Hold a gearmotor, 12 mm wide and 10 mm thick, with one flat against a robot's frame, and keep carpet fibres out of its open gears. Measured from the gearbox face on the shaft's axis, the face has two M1.6 threads at ±4.5 mm, a bush 4 mm across and 0.7 mm high and a 3 mm shaft; a turning hub 10 mm across starts 3.5 mm ahead, and an encoder board sits 25 mm behind. The frame's face lies 5 mm from the axis, with M2 threads at ±11.5 mm, 10.5 mm behind the gearbox face, and slots 11.2 x 1.8 mm, 3 mm deep, at ±7.3 mm, centred 9 mm behind it; the wheel brings 0.147 N m and knocks of 20 N across the slots, 6.5 mm ahead of the face, and 200 pieces are needed a year.

I make this a saddle in PETG, open toward the frame, so that the motor's flat rests on the frame itself. The seat is 12.2 mm wide and 10.1 mm high, which leaves 0.1 mm on the motor's other three sides, and its 2.4 mm walls cover the gears.

A 2 mm end wall takes the two face screws and a recess for the bush. It leaves 1.5 mm to the turning hub, so the screws are countersunk flush.

Flanges 28 mm wide and 3 mm thick seat flat on the frame. Peak torque across screws 23 mm apart is 147 / 23 = 6.4 N. Knocks go into two keys, 1.6 mm wide and 11 mm long, instead of the screws. The keys are 2.5 mm high, so they don't bottom in the slots.

It is printed standing on the end wall. The seat and bores come out upright, and the flange screws pull along the layers.

CAD program (FreeCAD, mm):

```python
"""Motor clamp. A close saddle over the motor's can and its open gears, with an end wall for the gearbox's bush and face screws."""

import FreeCAD as App
import Part
from FreeCAD import Vector

MOTOR_W = 12
MOTOR_T = 10
FACE_HOLES, FACE_SCREW_D, BUSH_D, BUSH_H = 9, 1.6, 4, 0.7  # standard N20 face: two M1.6 holes beside the output bush
SCREW_HOLE_D = 2.4
PLAY = 0.2
CLAMP_L, CLAMP_WALL, CLAMP_W, CLAMP_FLANGE_T = 22.5, 2.4, 28, 3
END_WALL, SHAFT_HOLE_D = 2, 3.6
FACE_HEAD_D = 3
FACE_HEAD_RIM = 0.25
CLAMP_SCREW_PITCH, CLAMP_SCREW_Z = 23, -10.5
KEY_Z, KEY_PITCH, KEY_W, KEY_L, KEY_H = -9, 14.6, 1.6, 11, 2.5  # two keys, a push fit in the frame, square the axle and bear the wheel's load
SIDES = (-1, 1)


def row(pitch, ways=2):
    return [((k - (ways - 1) / 2) * pitch, 0) for k in range(ways)]


foot, inside, roof, back = -MOTOR_T / 2, MOTOR_W + PLAY, (MOTOR_T + PLAY) / 2, END_WALL - CLAMP_L

saddle_w, top = inside + 2 * CLAMP_WALL, roof + CLAMP_WALL
saddle = Part.makeBox(saddle_w, top - foot, CLAMP_L, Vector(-saddle_w / 2, foot, back))
shoulders = [e for e in saddle.Edges
             if e.CenterOfMass.y > top - 0.1 and abs(e.CenterOfMass.x) > saddle_w / 2 - 0.1]
saddle = saddle.makeFillet(2.5, shoulders)

flange = Part.makeBox(CLAMP_W, CLAMP_FLANGE_T, CLAMP_L, Vector(-CLAMP_W / 2, foot, back))
for end, size in ((back, 2.5), (END_WALL, 5)):
    corners = [e for e in flange.Edges
               if abs(e.CenterOfMass.z - end) < 0.1 and abs(e.CenterOfMass.x) > CLAMP_W / 2 - 0.1]
    flange = flange.makeChamfer(size, corners)
clamp = saddle.fuse(flange).removeSplitter()

# the motor's seat, with a lead-in at its mouth
clamp = clamp.cut(Part.makeBox(inside, roof - foot, -back, Vector(-inside / 2, foot, back)))
mouth = [e for e in clamp.Edges
         if abs(e.CenterOfMass.z - back) < 0.1
         and abs(e.CenterOfMass.x) < inside / 2 + 0.1
         and foot + 1 < e.CenterOfMass.y < roof + 0.1]
clamp = clamp.makeChamfer(0.5, mouth)

# the end wall's holes
bush_r = (BUSH_D + PLAY) / 2
clamp = clamp.cut(Part.makeCylinder(SHAFT_HOLE_D / 2, END_WALL))
clamp = clamp.cut(Part.makeCylinder(bush_r, BUSH_H + PLAY))
clamp = clamp.cut(Part.makeCone(bush_r + 0.3, bush_r, 0.3))
head_r = FACE_HEAD_D / 2 + FACE_HEAD_RIM
for x, _ in row(FACE_HOLES):
    clamp = clamp.cut(Part.makeCylinder((FACE_SCREW_D + PLAY) / 2, END_WALL, Vector(x, 0, 0)))
    clamp = clamp.cut(Part.makeCone(head_r, 0, head_r, Vector(x, 0, END_WALL), Vector(0, 0, -1)))

# keys and flange holes
ahead, behind = KEY_Z + KEY_L / 2, KEY_Z - KEY_L / 2
for s in SIDES:
    x = s * KEY_PITCH / 2 - KEY_W / 2
    outline = Part.makePolygon([
        Vector(x, foot, behind),
        Vector(x, foot, ahead),
        Vector(x, foot - KEY_H, ahead - KEY_H),
        Vector(x, foot - KEY_H, behind),
        Vector(x, foot, behind),
    ])
    key = Part.Face(outline).extrude(Vector(KEY_W, 0, 0))
    long_edges = [e for e in key.Edges
                  if e.BoundBox.YMax < foot - KEY_H + 0.1 and e.BoundBox.ZLength > 1]
    clamp = clamp.fuse(key.makeChamfer(0.3, long_edges))
clamp = clamp.removeSplitter()
for x, _ in row(CLAMP_SCREW_PITCH):
    clamp = clamp.cut(Part.makeCylinder(SCREW_HOLE_D / 2, MOTOR_T, Vector(x, 0, CLAMP_SCREW_Z), Vector(0, -1, 0)))

result = clamp
Part.show(result)
```
